Keep rain and spray off the pump on a drone's low deck. Crews must be able to take the cover off while the pump stays bolted down.

The datum is on the deck's top face and centre line; x runs aft.
- The pump fills x -78 to 74 and y -58 to 20, and is 92 mm high. Its hoses leave at the front.
- Two 20 mm square rails at y = ±95 come in from the front and end at x = 70.
- The deck's side lips stand 23 mm high from x = -74 to 74, 246 mm apart over their outsides. Beyond that they are cut away, to x = -94 and to the deck's end. The port lip has M4 threads at x = ±55, 14 mm up.
- A flow meter, 28 mm high, sits on the cover with M4 screws at x = -58 and -6, y = -20.
- A battery socket hangs 184 mm above the deck, so the cover must leave aft. The deck ends at x = 88.

Full sun; 150 a year.

The way off decides the shape. The cover lifts 24 mm to clear the lips, then slides aft, so its front wall has to pass over the pump. That wall has a gate 84 mm wide at the top and 72 mm high. Lifted, the gate's top is at 96 mm and clears the 92 mm pump. Two smaller notches pass the rails in the same way. The hoses use the gate too.

Left open, the gate lets spray from ahead reach the pump's front end, 6 mm behind the wall. So a curtain of 2 mm EPDM sheet, 110 mm wide and 104 mm high, hangs outside over the gate and down to the deck. The gate is 93 mm wide at its foot, and the curtain laps 8.5 mm past it on each side. It is a piece of its own, cut from sheet. Two M4 screws with washers, 90 mm apart, hold it 98 mm up, where their nuts clear the pump, and it is slit from its foot for the hoses. It swings out of the way as the cover slides aft; for the way back it is first laid forward over the pump by hand, or the pump would push it in through the gate.

It is moulded in ASA, which keeps its colour and toughness in the sun. The box is 172 x 250 mm and 130 mm high, with a 1.9 mm wall and one degree of draft. Its sides fit closely outside the lips. The gate and notches lean 3.5 degrees, because the mould's halves shut on each other there. A low dome rises 8 mm from the roof.

Two M4 screws in the port side hold it; those holes and the curtain's two are drilled, since they lie across the mould's draw. The roof has two holes for the flow meter.

CAD program (CadQuery, mm):

```python
"""Pump cover."""

import math
import cadquery as cq

SIDES = (-1, 1)  # port, starboard
SHUT_OFF = 3.5  # lean of the rims and notches of moulded shells, along which the mould's halves meet
COVER_WALL = 1.9
RAIL_Y = 95
RAIL = 20
DECK_T = 1.21
DECK_HALF = 123
PUMP_X = 228
PUMP_Y = -19
PUMP_BOX = (172, 130)
PUMP_BOX_SCREWS = (-55, 55)
PUMP_BOX_SCREW_Z = 15
METER_AT = (196, -20)
METER_SCREW = 26
PUMP_GATE = (42, 72)  # in the cover's front wall, so that it lifts over the lips and slides off aft: half width, height
PUMP_DOME = (56, -76, 20, 8)  # x, y, radius, height
CURTAIN_SCREWS = (45, 98)  # they hang a rubber curtain outside over the gate: half spacing, height


def tan(angle):
    return math.tan(math.radians(angle))


def pump_box(inset=0):
    (length, height), (x, y, dome, rise) = PUMP_BOX, PUMP_DOME
    cone = cq.Solid.makeCone(dome - inset / 2, dome - 4 - inset / 2, rise, pnt=cq.Vector(x, y, height - inset))
    body = (
        cq.Workplane("XY")
        .rect(length - 2 * inset, 2 * (DECK_HALF + COVER_WALL - inset))
        .extrude(height - inset, taper=1)
        .edges("not <Z")
        .fillet(7 - inset)
        .union(cq.Workplane(obj=cone))
    )
    foot, crown = cq.selectors.RadiusNthSelector(-1), ">Z"
    return body.edges(crown if inset else foot).fillet(COVER_WALL / 2)


def pump_room():
    """The inside of the pump cover, and its notches for the pump and the rails."""
    room = pump_box(COVER_WALL)
    for y, half, top in ((PUMP_Y, *PUMP_GATE), *[(side * RAIL_Y, RAIL / 2 + 1, RAIL + 1) for side in SIDES]):
        notch = (
            cq.Workplane("XY")
            .center(-PUMP_BOX[0] / 2, y)
            .rect(20, 2 * (half + top * tan(SHUT_OFF)))
            .extrude(top, taper=SHUT_OFF)
        )
        room = room.union(notch)
    return room


meter_holes = (
    cq.Workplane("XY", origin=(METER_AT[0] - PUMP_X, METER_AT[1], PUMP_BOX[1]))
    .pushPoints([(end * METER_SCREW, 0) for end in SIDES])
    .circle(4.5 / 2)
    .extrude(4, both=True)
)

# square to the leaning side wall
lean = math.radians(89)
deck_screw_plane = cq.Plane(
    origin=(0, -DECK_HALF, -DECK_T / 2),
    xDir=(1, 0, 0),
    normal=(0, -math.sin(lean), math.cos(lean)),
)
deck_screw_holes = (
    cq.Workplane(deck_screw_plane)
    .workplane(offset=COVER_WALL)
    .pushPoints([(x, PUMP_BOX_SCREW_Z) for x in PUMP_BOX_SCREWS])
    .circle(4.5 / 2)
    .extrude(2 * COVER_WALL, both=True)
)

curtain_holes = (
    cq.Workplane("YZ", origin=(-PUMP_BOX[0] / 2, PUMP_Y, CURTAIN_SCREWS[1]))
    .pushPoints([(side * CURTAIN_SCREWS[0], 0) for side in SIDES])
    .circle(4.5 / 2)
    .extrude(6, both=True)
)

result = pump_box().cut(pump_room()).cut(meter_holes).cut(deck_screw_holes).cut(curtain_holes)
```
